This is the part of a 1.2 m/s serving robot that touches people and furniture first. It must feel a light push anywhere along the front. It is a contact sensor, not a crash absorber.

Datum: the robot's upright axis and the floor; "ahead" is the driving direction.
- Opening in the round front cover (radius about 250 mm): from 61 to 152 mm high, beginning 93 mm ahead.
- Travel: 8 mm straight back, without touching the opening. The guides have sideways play, so that a hit near one end also swings the bumper by up to 1.3°.
- Two guide rods with M5 ends, 50 mm to each side, 104 mm high, shoulders at 233 mm ahead. Their springs push forward with 10 N, rising to 17 N.
- Two switch plungers, 80 mm to each side at the same height, 5 mm across, tips at 222 mm ahead.
- Pushed right in, it must still lead the next part, which reaches 257 mm ahead.
- Nothing may pass 290 mm from the axis.
- 1,000 a year.

To lead 257 mm after 8 mm of travel, the front must stand beyond 265 mm. The upper of two raised beads reaches 266 mm. The beads also stiffen a curved ABS wall only 3 mm thick.

The shell keeps 1.5 mm from the opening above and below, so it runs from 62.5 to 150.5 mm. Its ends stop 107 mm ahead, which leaves 6 mm when it is pushed straight in. It wraps round to about 490 mm wide, so it also catches corner hits.

Swung, the ends need that room. With one rod right in and the bumper at 1.3°, the farthest point of the end, 194 mm outside that rod, goes back 8 + 194 × tan 1.3° = 12.4 mm, which leaves 1.6 mm. Ends at 102.5 mm would keep 1.5 mm on a straight push, but swung they would meet the opening after 9.5 mm.

Four bosses point backward. The two for the rods are 13 mm thick and hold M5 metal inserts 8 mm deep, because a thread in ABS wouldn't last there. The two slimmer ones end at the plungers. All have 1.25 mm roots, so that a knock finds no sharp notch.

Wall and bosses leave one mould along the driving direction. Level top and bottom edges would lie along it without draft, about 4 mm deep in front and 10 mm at the ends, and would scrape on the way out. So they are bevelled by 3° across the wall, narrowing outward. Along the pull that gives nearly 3° in front and 1.2° at the ends, and it takes less than 0.3 mm off each.

CAD program (build123d, mm):

```python
"""Bumper."""

import math
from functools import cache
from build123d import *

WALL = 3
DRAFT = 0.7
BUMPER_PROFILE = ((246, 56), (254, 64), (262, 74), (259, 84), (254, 94), (254, 105), (255, 116), (260, 126), (266, 137), (261, 146), (251, 156))
BUMPER_WINDOW_Z, BUMPER_WINDOW_X, BUMPER_GAP, BUMPER_TRAVEL = (61, 152), 93, 1.5, 8  # pushed right in, it is still the foremost part
BUMPER_SWING = 4.5  # room for an end that goes further back as the bumper swings by 1.3 degrees
BUMPER_BEVEL = 3  # of the top and bottom edges; along the mould's pull it leaves 1.2 degrees at the ends
PILOT = 3.4
BOSS_D = 8.4
INSERT_L = 8
ROOT_R = 1.25
GUIDE_PLATE_X = 212
GUIDE_Y = 50
GUIDE_Z = 104
SWITCH_Y = 80
SWITCH_REACH = 10
BUMPER_BOSS_D = 13
BUMPER_SPRING = dict(wire=0.8, outer=12.6, active_coils=5, free_length=32, fitted_length=21)
SIDES = (-1, 1)


def tan(degrees):
    return math.tan(math.radians(degrees))


BUMPER_BOSS_X = GUIDE_PLATE_X + BUMPER_SPRING["fitted_length"]


@cache
def inside(profile, inset, tangents=None):
    """Points of a smooth profile, moved inward by inset."""
    curve, steps = Edge.make_spline([Vector(*p) for p in profile], tangents and [Vector(*t).normalized() for t in tangents], scale=False), 5 * len(profile)
    ways = [(curve @ (k / steps), curve % (k / steps)) for k in range(steps + 1)]
    return [(p.X - inset * t.Y, p.Y + inset * t.X) for p, t in ways]


def spun(points):
    """The solid of revolution inside a curve of (radius, height)."""
    with BuildPart() as body:
        with BuildSketch(Plane.YZ):
            with BuildLine():
                Spline(points) if len(points) > 2 else Line(points)
                Polyline(points[-1], (0, points[-1][1]), (0, points[0][1]), points[0])
            make_face()
        revolve(axis=Axis.Z)
    return body.part


def block(x, y, z):
    """A box between two values on each axis."""
    return Solid.make_box(x[1] - x[0], y[1] - y[0], z[1] - z[0], Plane((x[0], y[0], z[0])))


FAR = (-400, 400)


@cache
def bumper_body(inset):
    return spun(inside(BUMPER_PROFILE, inset))


def bosses(plane, points, within, hole=PILOT, outside=BOSS_D, straight=0, length=60):
    """Drafted screw bosses from their seats on a plane up to a wall; an insert's seat is straight."""
    with BuildPart() as one:
        with BuildSketch(Plane.XZ):
            narrowing = (length - straight) * tan(DRAFT) * 0.8
            Polygon((hole / 2, 0), (outside / 2, 0), (outside / 2 + length * tan(DRAFT), length), (hole / 2 - narrowing, length), *[(hole / 2, straight)] * bool(straight), align=None)
        revolve(axis=Axis.Z)
    return [one.part.moved(plane.location * Pos(p)) & within for p in points]


def rooted(features):
    """Adds bosses to the moulding that is being built, and rounds their roots; the floors of their holes take half that radius."""
    add(features)
    corners = edges(Select.NEW).sort_by(SortBy.LENGTH)
    fillet(corners[len(features):], ROOT_R)
    fillet([edges().sort_by_distance(floor @ 0.5)[0] for floor in corners[:len(features)]], ROOT_R / 2)


def radius_at(points, z):
    for (r0, z0), (r1, z1) in zip(points, points[1:]):
        if z <= z1:
            return r0 + (r1 - r0) * max(z - z0, 0) / (z1 - z0)
    return points[-1][0]


def band(profile, low, high, bevel):
    """What lies between two heights; across a wall with this profile its edges are bevelled, which drafts them all round."""
    inner, rise = [radius_at(inside(profile, WALL), z) for z in (low, high)], 2 * WALL * tan(bevel)
    with BuildPart() as body:
        with BuildSketch(Plane.YZ):
            Polygon(
                (0, low), (inner[0] - 0.3, low), (inner[0] + 2 * WALL, low + rise), (FAR[1], low + rise),
                (FAR[1], high - rise), (inner[1] + 2 * WALL, high - rise), (inner[1] - 0.3, high), (0, high), align=None,
            )
        revolve(axis=Axis.Z)
    return body.part


BUMPER_END_X = BUMPER_WINDOW_X + BUMPER_TRAVEL + BUMPER_SWING + BUMPER_GAP

within = bumper_body(WALL / 2)
with BuildPart() as bumper:
    add(bumper_body(0))
    add(bumper_body(WALL), mode=Mode.SUBTRACT)
    add(block((BUMPER_END_X, FAR[1]), FAR, FAR), mode=Mode.INTERSECT)
    add(band(BUMPER_PROFILE, BUMPER_WINDOW_Z[0] + BUMPER_GAP, BUMPER_WINDOW_Z[1] - BUMPER_GAP, BUMPER_BEVEL), mode=Mode.INTERSECT)
    rooted(bosses(Plane.YZ.offset(BUMPER_BOSS_X), [(s * GUIDE_Y, GUIDE_Z) for s in SIDES], within, 6, BUMPER_BOSS_D, INSERT_L))
    rooted(bosses(Plane.YZ.offset(GUIDE_PLATE_X + SWITCH_REACH), [(s * SWITCH_Y, GUIDE_Z) for s in SIDES], within))  # these press the switches

result = bumper.part
```
